A pair of these pins carries the drone's tilting spray head, one on each side, so 400 are needed a year.

Measure inward from the outer face of the fixed side plate, in mm. From 0 to 6 is that plate, with a reamed 6.00 bore. From 7 to 13 is the head's side plate, in a polymer bush of 6.02 bore. From 14.5 to 19.3 is a light guide's blind eye, 6.3 in diameter, which also rides on the pin. Outside the plate there is 2.5 mm of room under a cloth cover, which must not be cut.

The head swings through 60°, thousands of times. The worst case is a snagged hose pulling sideways while the air drive pushes: about 350 N across one pin. The pin must not creep out either way, and a workshop must be able to remove it. Damp air reaches it.

The bush needs a smooth shank that never rusts, so the pin is turned from stainless 316 and passivated.

The shank is 5.97 mm in diameter, which slides into both bores. The 350 N acts at the middle of the bush, 4 mm from the fixed plate, and bends the pin with 1.4 N·m. That is about 67 MPa.

A head 10 mm across and 1.5 mm high stops it going inward and stays within the room under the cloth, with its edge chamfered. A groove for a standard 5 mm retaining clip starts at 13.1 mm, just past the head's side plate, and stops it coming out. The main load has left the pin before this groove, so the thinner section carries only the guide.

The shank runs on to 18.5 mm. That puts 4 mm of it into the guide's eye, still short of the bottom.

The model, in CadQuery:

```python
"""Pivot pin. Z = 0 is the outer face of the fixed side plate, and Z points outward, so places inward of it are negative."""

import cadquery as cq

pin = cq.Workplane("XY", origin=(0, 0, -18.5)).circle(5.97 / 2).extrude(18.5)
head = cq.Workplane("XY").circle(10 / 2).extrude(1.5)
groove = (
    cq.Workplane("XY", origin=(0, 0, -13.85))
    .circle(10 / 2)
    .circle(5 / 2)
    .extrude(13.85 - 13.1)
)

piece = pin.union(head).faces("<Z or >Z").edges().chamfer(0.4).cut(groove)

result = piece
```
